A ring-shaped water jacket, closed at both ends, has its outlet in the rear plate, but in service its front end points up and collects air; this part makes the outlet draw from that front end, 40 a year. It starts in a hole 3.1 mm wide and 2 mm deep on a 56 mm circle, whose floor has a 2.5 mm water passage; the jacket's walls are 52 and 60 mm in diameter, and its front wall lies 177 mm from the hole's floor. Water at 6 bar stands inside and outside the part, 30 l/h flow through it, and it may use up 0.2 bar.

Pressure is nearly equal on both sides, so the wall only has to be weldable. Stock 316L tube, 3 × 0.5 mm, does that and needs only sawing to length and square ends.

Three millimetres is close to what the 4 mm gap admits: 0.5 mm stays free on each side. The 2 mm bore passes 30 l/h at 2.65 m/s, and over the length that costs 0.037 × 88 × 3.5 kPa = 0.11 bar.

The length is 175.5 mm, which leaves 1.5 mm to the front wall. Water enters round the end through π × 2 × 1.5 = 9.4 mm², three times the bore's area, so the gap doesn't throttle the flow. It is still short enough for the stream to pull air out of the corner.

The part in CadQuery (millimetres):

```python
"""Dip tube."""

import cadquery as cq

SHROUD_L = 190
REAR_T = 5
MOUTH_T = 2
MOUTH_SPIGOT = 6
JACKET_L = SHROUD_L - REAR_T - MOUTH_T
DIP_D = 3
DIP_WALL = 0.5
DIP_GAP = 1.5
DIP_L = JACKET_L - MOUTH_SPIGOT - DIP_GAP
outside = DIP_D
bore = DIP_D - 2 * DIP_WALL
length = DIP_L

tube = cq.Workplane("XY").circle(outside / 2).circle(bore / 2).extrude(length)

result = tube
```
